The shaker's housing stands in a robot's deck slot and carries every other part. 1,000 a year. Datum: motor axis and deck; x away from the sockets; mm.

- Slot: foot 127.76 x 85.48, centred at x 2.36; walls 4.5 high.
- Two shoes, 13 wide, 30 long, tops 4 high, slide out 2 at x 27.5 (−y side) and y −15.5 (far end). Nut blocks 8 x 5 stand on them, 6.6 behind the foot's face. Their M3 screws, heads 6 across, lie 11.5 high and pull 500 N.
- Motor plate, 114 x 77, with a tongue 67 wide to x −74, lowered in on M4 posts at (±52.5, ±33), bases 5 high. The motor under it, 42 square, reaches down to 10 high.
- Control board, underside 12.5 high: M3 at x −76.5, −56.5, −28; y 13, −17.
- End covers, 2.5 thick, outer faces at x −83.5 and 68.5: M2.5 at y ±37.5, 46 high. The one at the sockets has a hood between the walls, 49.7 to 52 high, that ends 23 from its outer face.
- Platform orbits 55 high; its long sides drip.

Walls, floor and screw ribs all run lengthwise, so I extrude a U in aluminium 6063-T6, saw it to 152 mm and mill the rest.

- The foot is 5 mm high, so the body passes 0.5 mm above the slot's walls.
- The floor is 7.5 mm thick on the foot and 2.5 mm beyond it. Above the shoes' pockets 3.4 mm remain.
- The walls are 2.5 mm thick, but 4.5 mm up to a height of 15 mm. There the side shoe's screw head sinks 2 mm and still bears on 2.5 mm. 500 N on 20 mm² is 25 MPa.
- Round ribs, 7 mm across, take the cover screws. They are milled away between the ends, or the 77 mm motor plate could not be lowered in.
- Two floor ribs are milled down to board bosses, the end shoe's lug and a 2 mm stop behind the covers.
- Rims inside the long walls rise 0.5 mm above them and shed drips outward. They end at the hood, so drips from the platform's last 10 mm can run into the 0.4 mm gap beside it. The rims must run on 15 mm there, and the hood's last 15 mm be 3.5 mm narrower on each side to let them pass.
- Post screws are countersunk, so the foot sits flat.

The part in CadQuery (millimetres):

```python
"""Housing. x starts at the middle of its length; the motor axis is at x 7.5."""

import cadquery as cq

LENGTH, WIDTH, HEIGHT, WALL, FLOOR = 152, 90, 52, 2.5, 7.5
LOW_WALL, LOW_WALL_TOP = 4.5, 15
FOOT_L, FOOT_W, FOOT_H, FOOT_R = 127.76, 85.48, 5, 4.5  # SBS plate footprint, into the deck slot
FOOT_INSET = (WIDTH - FOOT_W) / 2
FOOT_X = LENGTH / 2 - FOOT_INSET - FOOT_L / 2
RIB_Y, RIB_Z, RIB_D, RIB_LEFT = 37.5, 46, 7, 8  # ribs for the cover screws
RIM_Y, RIM_TOP = 39, HEIGHT + 0.5  # the raised rims under the platform's long sides shed drips outward
STOP_Y, STOP_W, STOP_H = 13, 8, 2  # rib on the floor that backs the covers' lower edges
SPOT_D, SPOT_Z = 10, 5  # seats of the posts
SIDE_ANCHOR_X = 35
END_ANCHOR_Y, END_LUG_W, END_LUG_TOP = -15.5, 18, 16.5
SHOE_W = 13
SHOE_TOP = 4
SHOE_L = 30  # its heel bears on the pocket's roof and spares the screw from bending
NUT_W = 8
NUT_L = 5
NUT_FRONT = -6.6
ANCHOR_TRAVEL = 2
ANCHOR_SCREW_Z = 11.5
HEAD_D = 6
HEAD_SUNK = 2
COVER_T = 2.5
COVER_GAP = 0.4
HOOD_L = 23
BOSS_D = 7
BOSS_H = 5
BOARD_Z = FLOOR + BOSS_H
BOARD_SCREWS = [(x, y) for x in (-69, -49, -20.5) for y in (STOP_Y, -17)]  # on bosses that are left of the floor's ribs
THROW, PLATFORM_X = 1, 6.5  # radius of the platform's orbit, and x of its middle at rest
AXIS_X = PLATFORM_X + THROW
POSTS = [(i * 52.5, j * 33) for i in (-1, 1) for j in (-1, 1)]
SIDES = (-1, 1)
POST_SEATS = [(AXIS_X + x, y) for x, y in POSTS]
ANCHORS = [
    cq.Location((SIDE_ANCHOR_X, -FOOT_W / 2, 0), (0, 0, -90)),
    cq.Location((FOOT_X + FOOT_L / 2, END_ANCHOR_Y, 0)),
]
ANCHOR_SEAT = (FOOT_INSET - HEAD_SUNK, 0, ANCHOR_SCREW_Z)


def rounds(points, d, z0, z1):
    return cq.Workplane("XY", origin=(0, 0, z0)).pushPoints(points).circle(d / 2).extrude(z1 - z0)


def block(x0, x1, y0, y1, z0, z1, r=0):
    """A pad or pocket drawn at z0 and extruded to z1."""
    body = cq.Workplane("XY", origin=((x0 + x1) / 2, (y0 + y1) / 2, z0)).box(
        abs(x1 - x0), abs(y1 - y0), z1 - z0, centered=(True, True, False)
    )
    return body.edges("|Z").fillet(r) if r else body


def pad(length, width, z0, z1, r=0, at=(0, 0)):
    return block(at[0] - length / 2, at[0] + length / 2, at[1] - width / 2, at[1] + width / 2, z0, z1, r)


def mirrored(half):
    return half + [(-a, b) for a, b in reversed(half)]


end, inner, seat = LENGTH / 2, WIDTH / 2 - WALL, LENGTH / 2 - COVER_T
out, low = WIDTH / 2, WIDTH / 2 - LOW_WALL

# floor and long walls, on the foot
housing = (
    cq.Workplane("YZ")
    .polyline(mirrored([(low, FLOOR), (low, LOW_WALL_TOP), (inner, LOW_WALL_TOP + LOW_WALL - WALL),
                        (inner, HEIGHT), (out, HEIGHT), (out, FOOT_H)]))
    .close()
    .extrude(end, both=True)
    .edges("|X").edges("<Y or >Y").edges(">Z")
    .fillet(0.6)
    .intersect(pad(LENGTH, WIDTH, 0, RIM_TOP, 1))
    .union(pad(FOOT_L, FOOT_W, 0, FOOT_H, FOOT_R, at=(FOOT_X, 0)))
)

# screw ribs and rims
rib_points = [(i * RIB_Y, RIB_Z) for i in SIDES]
housing = housing.union(cq.Workplane("YZ").pushPoints(rib_points).circle(RIB_D / 2).extrude(seat, both=True))
for i in SIDES:
    housing = housing.union(
        block(-seat, seat, i * RIB_Y, i * inner, RIB_Z - RIB_D / 2, RIB_Z + RIB_D / 2)
    ).union(block(-seat, seat, i * RIM_Y, i * inner, RIB_Z, RIM_TOP))
housing = (
    housing
    .cut(pad(2 * (seat - RIB_LEFT), 2 * RIM_Y, RIB_Z - RIB_D / 2, HEIGHT, 5))
    .cut(block(-LENGTH, HOOD_L + 2 * COVER_GAP - end, -inner, inner, RIB_Z + RIB_D / 2, RIM_TOP, 1.6))
    .cut(cq.Workplane("YZ", origin=(-end, 0, 0)).pushPoints(rib_points).circle(2.5 / 2).extrude(LENGTH))
)

# floor rib and end lug
housing = housing.union(pad(2 * seat, STOP_W, FLOOR, FLOOR + STOP_H, at=(0, STOP_Y))).union(
    block(end - LOW_WALL, end, END_ANCHOR_Y - END_LUG_W / 2, END_ANCHOR_Y + END_LUG_W / 2, FLOOR, END_LUG_TOP)
)

# post seats, with ISO 10642 M4 heads from below
housing = (
    housing
    .cut(rounds(POST_SEATS, SPOT_D, SPOT_Z, FLOOR))
    .copyWorkplane(cq.Workplane(cq.Plane((0, 0, 0), (1, 0, 0), (0, 0, -1))))
    .pushPoints(POST_SEATS)
    .cskHole(4.5, 2 * 1.12 * 4, 90, FLOOR)
)

# board bosses
housing = housing.union(rounds(BOARD_SCREWS, BOSS_D, FLOOR, BOARD_Z)).cut(rounds(BOARD_SCREWS, 3, 0, BOARD_Z))

# anchor pockets and screw holes
anchor = (
    block(-SHOE_L, 3, -SHOE_W / 2 - 0.15, SHOE_W / 2 + 0.15, 0, SHOE_TOP + 0.1, 1.7)
    .union(block(NUT_FRONT - NUT_L - 0.3, NUT_FRONT + ANCHOR_TRAVEL, -NUT_W / 2 - 0.2, NUT_W / 2 + 0.2, 0, FLOOR, 1.7))
    .union(cq.Workplane("YZ", origin=ANCHOR_SEAT).circle((HEAD_D + 0.4) / 2).extrude(HEAD_SUNK))
    .union(cq.Workplane("YZ", origin=ANCHOR_SEAT).circle(3.2 / 2).extrude(HEAD_SUNK - LOW_WALL))
)
for location in ANCHORS:
    housing = housing.cut(cq.Workplane(obj=anchor.val().moved(location)))

result = housing
```
